Two open gears sit at the front of a bearing block in the bilge of a small survey boat. They need a guard against splashing water, loose cables and fingers.

Datum: the propeller shaft's axis at the block's aft face. Lengths run forward along the shaft, which climbs 15 degrees.

- Block: 15 mm thick. Its outline is two half circles of 24.5 mm radius, one about the shaft and one about the motor's axis 33 mm above, joined by straight sides.
- An M3 thread in the middle of the block's top edge, 7.5 mm forward.
- Large gear: 23 mm radius at the tips; its hub reaches 42 mm and the shaft 43 mm.
- Small gear: 12 mm radius, on the motor's axis, to 33 mm.
- Any water that gets in must run out.
- It comes off for service through a hatch above. 30 a year.

The block's own outline already clears both gears, so the guard can be a cup that slips over it. Inside it follows the block with 0.2 mm to spare, which leaves 1.7 mm round the large gear's tips. It overlaps the block by 13 mm, enough to hold it square with a single M3 screw at the top, where a driver reaches it through the hatch.

The cup is 44 mm deep inside, so its end wall stands 3 mm clear of the shaft. The walls are 2 mm.

Because the shaft climbs forward, water gathers at the bottom against the block. The 3 mm drain hole is there, right at the block's front face.

Sintered PA12 gives this deep, thin cup without a mould, which 30 a year would never repay. It is tough and doesn't corrode.

CAD program (CadQuery, mm):

```python
"""Gear guard. A cup that shuts both gears in; it is drawn on the bearing block, over which it slips."""

import cadquery as cq

CLEAR = {3: 3.4, 3.5: 3.9, 4: 4.5, 4.2: 4.6, 5: 5.5, 6: 6.6}   # clearance holes by screw
SPIGOT_L = 3
BEARING_W = 6
BLOCK_T = SPIGOT_L + 2 * BEARING_W
BLOCK_R = 24.5
MODULE = 1
PINION_TEETH = 22
WHEEL_TEETH = 44
CENTRES = MODULE * (PINION_TEETH + WHEEL_TEETH) / 2
GEAR_GUARD_WALL, GEAR_GUARD_GAP, GEAR_GUARD_FRONT, GEAR_GUARD_DRAIN = 2, 0.2, 46, 3


def through(place, d, reach=8):
    """A cutter along Y for a hole through a wall at the place."""
    return cq.Workplane("XZ", origin=place).circle(d / 2).extrude(reach, both=True)


def block_outline(out=0, z=0):
    r = BLOCK_R + out
    return cq.Workplane("XY", origin=(0, CENTRES / 2, z)).slot2D(CENTRES + 2 * r, 2 * r, 90)


GEAR_GUARD_SCREW = (0, CENTRES + BLOCK_R, BLOCK_T / 2)

cup = (
    block_outline(GEAR_GUARD_GAP + GEAR_GUARD_WALL, 2)
    .extrude(GEAR_GUARD_FRONT + GEAR_GUARD_WALL - 2)
    .cut(block_outline(GEAR_GUARD_GAP).extrude(GEAR_GUARD_FRONT))
    .cut(through(GEAR_GUARD_SCREW, CLEAR[3], 3))
    .cut(through((0, -BLOCK_R, BLOCK_T + GEAR_GUARD_DRAIN / 2), GEAR_GUARD_DRAIN, 3))
)

result = cup
```
